- Keeps an underwater propeller on its fixed stem, and takes its thrust when it pulls away from the motor: 130 N at 1,300 rpm, all day.
- Datum: the stem's end face, z 0, with the motor on the +z side.
- Stem: titanium, Ø9.84, with an M5 thread 10 mm deep in its end.
- A PEEK washer, 16 x 30 x 1.5 mm, turns with the propeller and runs on this part. The running face must lie at z 1.5 and be square to the stem, which sets the propeller's end float.
- The washer bears up to 1.3 MPa m/s, wetted by the surrounding water.
- Crews remove it on site to change a propeller, in fresh water or sea service.
- 150 a year.

This is a wearing face first and a fastener second. The washer presses with 130 / 506 = 0.26 MPa and slides at 1.56 m/s, which is 0.4 MPa m/s, under a third of its limit. Turned 316 gives it a smooth face that lasts in sea water beside titanium.

The collar is Ø31, so the Ø30 washer runs wholly on metal. A recess of Ø10, 1.5 mm deep, slips over the stem: it centres the collar, and its floor seats on the stem's end. That seat puts the running face at z 1.5 without shims. Recess and face are turned in one chucking, so the face is square to the stem.

The whole is 5 mm thick, which leaves 3.5 mm under the recess for a countersunk M5 screw. Its head lies flush, and the outer rim is rounded to 2 mm where the water flows past. One screw frees the propeller.

CAD program (build123d, mm):

```python
"""Thrust collar. The stem's end, the brief's z 0, lies here at z = -113.4; the motor is on the +z side."""

import math
from collections import namedtuple
from build123d import *

CLEAR = {2.5: 2.7, 3: 3.4, 4: 4.5, 5: 5.5, 6: 6.6, 8: 9, 10: 10.5}
PITCH = {2.5: 0.45, 3: 0.5, 4: 0.7, 5: 0.8, 6: 1, 8: 1.25, 10: 1.5, 12: 1.5}
SUNK_HEAD = {3: (6.72, 2), 4: (8.96, 2.5), 5: (11.2, 3), 6: (13.44, 4), 8: (17.92, 5)}  # ISO 10642: head, key
POINT = 0.3  # a 118 degree drill's point, per diameter
CAN_R = 15.5
CAN_END = -96
STEM_R = 5
THRUST_WASHER = (16, 30, 1.5)
END_FLOAT, GLUE_LINE = 0.8, 0.05  # the propeller's play along the stem, 0.5 to 1.1 with the scatter of all parts, and the glue under a washer
THRUST_COLLAR_T, THRUST_COLLAR_PILOT = 5, 1.5
HUB_WEB = 12
DOWN = (Align.CENTER, Align.CENTER, Align.MAX)
CUT = Mode.SUBTRACT


def outline(corners, plane=Plane.XY):
    """A face through corners (u, v) or (u, v, r): r rounds the corner, and a negative r chamfers it."""
    points, runs = [Vector(*c[:2]) for c in corners], []
    for k, corner in enumerate(corners):
        at, r = points[k], corner[2] if len(corner) > 2 else 0
        back, on = (points[k - 1] - at).normalized(), (points[(k + 1) % len(points)] - at).normalized()
        half = math.radians(back.get_angle(on)) / 2
        reach = r / math.tan(half) if r > 0 else -r
        runs.append((at + back * reach, at + (back + on).normalized() * (r / math.sin(half) - r) if r > 0 else None, at + on * reach))
    edges = []
    for (start, middle, end), (after, _, _) in zip(runs, runs[1:] + runs[:1]):
        if middle is not None:
            edges.append(Edge.make_three_point_arc(start, middle, end))
        elif start != end:
            edges.append(Edge.make_line(start, end))
        if end != after:
            edges.append(Edge.make_line(end, after))
    face = Face(Wire(edges))
    return plane.location * (face if face.normal_at().Z > 0 else -face)


def facing(at, way):
    """A place whose z axis points along way."""
    return Plane(origin=at, z_dir=way).location


def turned(section):
    """Revolves a section of (radius, z) corners about z."""
    return revolve(outline(section, Plane.XZ), Axis.Z)


Bore = namedtuple("Bore", "at out d depth through tap ream sink counter", defaults=(True, False, False, 0, None))
PZ = (0, 0, 1)
NZ = (0, 0, -1)


def plain(d, mouths, depth, out=PZ, **finish):
    return [Bore(at, out, d, depth, **finish) for at in mouths]


def clearance(size, mouths, depth, out=PZ, **finish):
    return plain(CLEAR[size], mouths, depth, out, **finish)


def sunk(size, mouths, depth, out=PZ):
    return clearance(size, mouths, depth, out, sink=SUNK_HEAD[size][0])


def tap_drill(bore):
    """Diameter and depth of the drilling under a tap."""
    return (6.8 if bore.d == 8 else bore.d - PITCH[bore.d]), bore.depth + 2 * PITCH[bore.d]


def drill(bores):
    """Cuts the holes, those of one kind as a pattern."""
    for kind in dict.fromkeys(bore[2:] for bore in bores):
        bore = Bore(None, None, *kind)
        with Locations(*[facing(b.at, b.out) for b in bores if b[2:] == kind]):
            Cylinder(bore.d / 2, bore.depth, align=DOWN, mode=CUT)
            if bore.tap and not bore.through:
                d, depth = tap_drill(bore)
                Cylinder(d / 2, depth, align=DOWN, mode=CUT)
            elif not bore.through:
                with Locations((0, 0, -bore.depth)):
                    Cone(0, bore.d / 2, POINT * bore.d, align=DOWN, mode=CUT)
            if bore.sink:
                Cone(0, bore.sink / 2, bore.sink / 2, align=DOWN, mode=CUT)
            if bore.counter:
                Cylinder(bore.counter[0] / 2, bore.counter[1], align=DOWN, mode=CUT)


WEB_TOP = CAN_END - END_FLOAT / 2 - THRUST_WASHER[2] - GLUE_LINE
WEB_END = WEB_TOP - HUB_WEB
THRUST_COLLAR_Z = WEB_END - GLUE_LINE - THRUST_WASHER[2] - END_FLOAT / 2
STEM_END = THRUST_COLLAR_Z - THRUST_COLLAR_PILOT
THRUST_COLLAR_HOLES = sunk(5, [(0, 0, THRUST_COLLAR_Z - THRUST_COLLAR_T)], THRUST_COLLAR_T, NZ)

end = THRUST_COLLAR_Z - THRUST_COLLAR_T
with BuildPart() as collar:
    turned([(0, end), (CAN_R, end, 2), (CAN_R, THRUST_COLLAR_Z), (STEM_R, THRUST_COLLAR_Z), (STEM_R, STEM_END), (0, STEM_END)])
    drill(THRUST_COLLAR_HOLES)

result = collar.part
```
